We need the door's half of the upper hinge on an outdoor steel box. It also stops the open door. Measure from the pin's axis at the hinge's mid-height, door shut.

- Pin: 4.4 mm. The fixed knuckles, 7.6 mm across, leave 25 mm between them and end 23.5 mm up and down.
- Door, 0.76 mm steel: side flange's inner face 4.2 mm outboard, its edge 8.4 mm rearward; front panel's inner face 8.8 mm forward; top flange's inner face 73.7 mm up. The top flange's return hangs down to 67 mm up, 7.7 mm rearward.
- Case frame: 10.4 mm rearward.
- Fixed stop face: 2.3 mm forward, starting 7.5 mm inboard, 50 mm up and down.

The door opens at least 105 degrees. Two hinges share a 35 N shove at its free edge, 225 mm from the axis. Rain reaches the hinge. Yearly need: 4,000.

One piece of 1.9 mm S235, laser-cut and curled, gives knuckle, stop and weld face. The thickness follows from the pin's place: 4.2 mm to the flange, less a bore radius of 2.3 mm. The 4.6 mm bore has 0.2 mm of play, and the 24.5 mm knuckle 0.25 mm at each end.

The tail ends 8.8 mm behind the axis, 0.4 mm past the flange's edge, and its inner corner lands on the stop face. It stops at 90 + 2 x atan(2.3/8.8) = 119 degrees. Its outer corner swings at 9.75 mm and clears the frame by 0.7 mm.

The shove puts 35 x 225/8.8/2 = 450 N on each tail. A wing 50 mm tall, welded to the flange, leads this into the door's top corner. It is notched round the fixed knuckle and stepped under the return.

The thin sheet around the hinges stays the limit: by estimate it yields at a shove of about 22 N, short of 35 N. The designer of door and case is therefore asked for 1.2 mm sheet instead of 0.76 mm. Bending strength grows with the square of the thickness, so this bears about 22 x (1.2/0.76)^2 = 55 N. With the faces listed above kept in place, the leaf fits the thicker sheet too, and the flange's outer corner still clears the frame by 0.4 mm. This is to be tested. The leaf is powder coated with the door.

The part in CadQuery (millimetres):

```python
"""Door leaf. The upper knuckle. Its tail meets the fixed stop face; a wing on the flange leads that load into the door's corner."""

import math

import cadquery as cq

HEIGHT = 250
SHEET, BEND_R = 0.76, 0.8  # stock gauge for 0.8 sheet; stays here when door and case go to 1.2, as the faces round the leaf keep their places
CORNER = SHEET + BEND_R
LIP_H = 15
DOOR_Y = -20
DOOR_GAP = 2
DOOR_RETURN = 7.5
HINGE_Z, HINGE_L, KNUCKLE, HINGE_PLAY = 50.5, 47, 11, 0.25
HINGE_BORE, CURL = 4.6, 285
BODY_LEAF_T = 1.52
DOOR_LEAF_T, DOOR_LEAF_L, NECK_Y = 1.9, 8.8, 3.5
PIN_Y = -LIP_H + SHEET + BODY_LEAF_T + HINGE_BORE / 2


def polar(radius, angle):
    return radius * math.cos(math.radians(angle)), radius * math.sin(math.radians(angle))


def sector(inner, outer, start, angle):
    middle, end = start + angle / 2, start + angle
    return (
        cq.Workplane("XY")
        .moveTo(*polar(inner, start))
        .lineTo(*polar(outer, start))
        .threePointArc(polar(outer, middle), polar(outer, end))
        .lineTo(*polar(inner, end))
        .threePointArc(polar(inner, middle), polar(inner, start))
        .close()
    )


bore, half, notch = HINGE_BORE / 2, HINGE_L / 2 - KNUCKLE - HINGE_PLAY, HINGE_L / 2 + 2 * HINGE_PLAY
front, back = DOOR_Y + CORNER - PIN_Y, -DOOR_GAP - CORNER - PIN_Y
step, end = HEIGHT / 2 - DOOR_RETURN - SHEET - HINGE_Z, HEIGHT / 2 - SHEET - HINGE_Z

knuckle = sector(bore, bore + DOOR_LEAF_T, 180, CURL).extrude(half, both=True)
plate = (
    cq.Workplane("YZ", origin=(-bore, 0, 0))
    .polyline([(0, -half), (DOOR_LEAF_L, -half), (DOOR_LEAF_L, step), (back, step), (back, end), (front, end),
               (front, notch), (NECK_Y, notch), (NECK_Y, half), (0, half)])
    .close()
    .extrude(-DOOR_LEAF_T)
)

result = knuckle.union(plate)
```
